This part closes the back of a freezer cabinet before insulating foam is poured in from behind. A fixture supports it during foaming. x is from the cabinet's middle, z from the floor, in mm.

It lies on shell flanges at |x| = 288 to 308, z = 1686 to 1704 and z = 285 to 305. The side cavities to be filled span |x| = 237 to 307.

Passing through it:
- a sleeve of Ø36.1 with a 1 mm root radius under a Ø48 rim, at (-181, 834)
- a sleeve of Ø20 at (53, 1032)
- a snap-in connector, cut-out 12 wide × 8 high, at (53, 1066)

Fittings held by 4.2 mm tapping screws:
- wall brackets at (±280, 1625), and at (±280, 1695) into the roof flange
- a cover at (22, 1040) and (126, 1040)
- a guard at (±198, 295)

The room is at 5 to 35 °C and may be humid. Make 3,000 a year.

A flat sheet is enough, since the fixture takes the foam's pressure and the cured foam then backs the panel. I use 1 mm galvanised steel, 612 × 1,419 mm, laser cut and left unpainted because it faces the wall.

Twenty-nine screws hold it all round: eight down each side at 181 mm, six along the top and seven along the bottom.

Two 40 mm pouring holes sit at x = ±264 and z = 994. They open straight into the side cavities at mid-height, so the foam has about the same way to go up and down.

The large sleeve gets a hole of 38.3 mm, which clears its root radius and stays hidden under the rim. Fittings that hold in the panel itself have 3.2 mm pilot holes. The two upper bracket screws have 4.8 mm clearance holes and bite in the roof flange.

The model, in build123d:

```python
"""Back panel."""

from build123d import *

UP = (0, 0, 1)
BACK = (0, 1, 0)
CUT = Mode.SUBTRACT
SHEET = 1
PLATE = 2
SEAM = 0.2  # gap at the panel's top edge, and play in the sleeves' holes
PILOT = 3.2
CLEAR = 4.8
HALF = 308
DEPTH = 712
REAR = DEPTH - SHEET
DECK_Z = 285
ROOF_Z = 1704
PORT = (-181, 834)
PORT_D = 30
PORT_WALL = 2
PORT_DRAFT = 0.35
PORT_R = PORT_D / 2 + PORT_DRAFT + PORT_WALL  # the sleeve's outside at the liner
FILL = (264, 994)
FILL_D = 40
SENSOR, SENSOR_BOX = (53, 1032), (74, 1040)
CONNECTOR, CONNECTOR_CUT = (SENSOR[0], 1066), (12, 8)  # its plug, under the sensor box
DUCT_D = 20
NUT_PITCH = 30
GUARD_D = 3


def seats(way, points):
    """Places whose z axis points that way: where screw heads and bought parts sit."""
    return [Plane(p, z_dir=way).location for p in points]


def facing(way, x, y, z):
    """A place on an upright face, with its own z out of that face and its own y up."""
    return Plane((x, y, z), x_dir=Vector(UP).cross(Vector(way)), z_dir=way).location


def pair(middle, pitch=NUT_PITCH):
    return middle - pitch / 2, middle + pitch / 2


WALL_BRACKETS = [facing(BACK, x, DEPTH, 1660) for x in (-280, 280)]
BRACKET_SCREWS = [p * Pos(0, v, PLATE) for p in WALL_BRACKETS for v in (-35, 35)]
BACK_SCREWS = seats(BACK, [(x, DEPTH, 340 + 181 * k) for x in (-298, 298) for k in range(8)]
                    + [(x, DEPTH, 1695) for x in (-258, -215, -72, 72, 215, 258)] + [(x, DEPTH, 295) for x in (-275, -252, -175, 0, 175, 252, 275)])
GUARD_SCREWS = seats(BACK, [(x, DEPTH + GUARD_D, z) for x, z in ((-198, 295), (198, 295), (-148, 36), (148, 36))])
BOX_SCREWS = seats(BACK, [(x, DEPTH + 2, SENSOR_BOX[1]) for x in pair(SENSOR_BOX[0], 104)])


def run(section, axis, start, end, mode=Mode.ADD):
    """Extrudes a section, drawn in the two other coordinates, along x, y or z."""
    way = Vector(*(float(axis == k) for k in "xyz"))
    plane = {"x": Plane.YZ, "y": Plane.XZ, "z": Plane.XY}[axis]
    extrude(Pos(way * start) * (plane * section), amount=end - start, dir=way, mode=mode)


def shape(*corners):
    """A polygon; a corner's third number is its radius."""
    face = Face(Wire.make_polygon([c[:2] for c in corners]))
    for x, y, r in (c for c in corners if len(c) == 3):
        face = face.fillet_2d(r, [face.vertices().sort_by_distance((x, y, 0))[0]])
    return face


def oblong(x0, x1, y0, y1, *r):
    return shape((x0, y0, *r), (x1, y0, *r), (x1, y1, *r), (x0, y1, *r))


def holes(d, *groups, depth=6):
    with Locations(*[p for group in groups for p in group]):
        Hole(d / 2, depth)


with BuildPart() as back:
    run(oblong(-HALF + 2, HALF - 2, DECK_Z, ROOF_Z - SEAM, 2), "y", REAR, DEPTH)
    holes(CLEAR, BACK_SCREWS, BRACKET_SCREWS[1::2])
    holes(PILOT, BRACKET_SCREWS[::2], GUARD_SCREWS, BOX_SCREWS)
    holes(2 * (PORT_R + 2 * PORT_DRAFT + SHEET) + SEAM, [facing(BACK, PORT[0], DEPTH, PORT[1])])
    holes(DUCT_D + SEAM / 2, [facing(BACK, SENSOR[0], DEPTH, SENSOR[1])])
    run(Pos(*CONNECTOR) * oblong(*pair(0, CONNECTOR_CUT[0]), *pair(0, CONNECTOR_CUT[1])), "y", REAR, DEPTH, CUT)
    holes(FILL_D, [facing(BACK, s * FILL[0], DEPTH, FILL[1]) for s in (-1, 1)])

result = back.part
```
